The foot of a vertical ball screw runs in two angular contact bearings, 12 x 28 x 8 each, stacked in a block. This part keeps their outer rings down in the seat. Datum: screw axis, z = 0 on the upper ring's top face.

- Block's top face: at z = −0.2, from x = −21 to 21 and y = −28 to 20, with M3 threads 8 deep on a 32 x 28 pattern about the axis.
- The outer rings begin at 18.8 diameter. The inner rings and the 16 mm screw turn and must stay free.
- The ball nut can come down to z = 5 over the whole face.
- When the lift is driven onto its lower stop, the screw pulls up with 680 N.
- 200 a year.

Only 5 mm of height is free, so this is a flat 4 mm plate with countersunk screws and nothing standing above it. A turned flange would give no more grip. At this volume laser cutting from 6061 plate, then drilling and countersinking in a jig, is the short way.

The outline is 42 x 40 with 3 mm corners, inside the block's face. The 24 mm bore covers the outer ring by 2 mm all round and stays well clear of the inner ring and the screw. The rings stand 0.2 mm above the block, so the cap bears on them first and clamps them.

Four M3 screws share 680 N, 170 N each. Each load acts about 8 mm from the middle of the covered ring face: 1.4 N m on a strip 12 wide and 4 thick is 44 MPa. Tightening bends the cap more, because the gap leaves it unsupported under the screws. At 0.4 N m each screw pulls with about 670 N, which puts 170 MPa on the same strip; 6061-T6 yields at 240 MPa or more. Together they press the rings down with 2.7 kN, four times the screw's pull. So the screws are tightened to 0.4 N m and no further. The countersinks take 1.7 of the 4 mm.

CAD program (CadQuery, mm):

```python
"""Screw cap."""

import cadquery as cq

CLEARANCE = {2.5: 2.9, 3: 3.4, 4: 4.5, 5: 5.5}        # ISO 273 medium
SINK = 2.24                        # ISO 10642 head, in diameters
SCREW_Y = -2
DRIVE_NOSE = 21
DRIVE_STEP = 18
FOOT_LIP = 24
SCREW_CAP_T = 4

result = (
    cq.Workplane("XY")
    .box(2 * DRIVE_NOSE, 2 * (DRIVE_STEP - SCREW_Y), SCREW_CAP_T, centered=(True, True, False))
    .edges("|Z")
    .fillet(3)
    .faces(">Z")
    .workplane()
    .hole(FOOT_LIP)
    .rarray(32, 28, 2, 2)
    .cskHole(CLEARANCE[3], SINK * 3, 90)
)
```
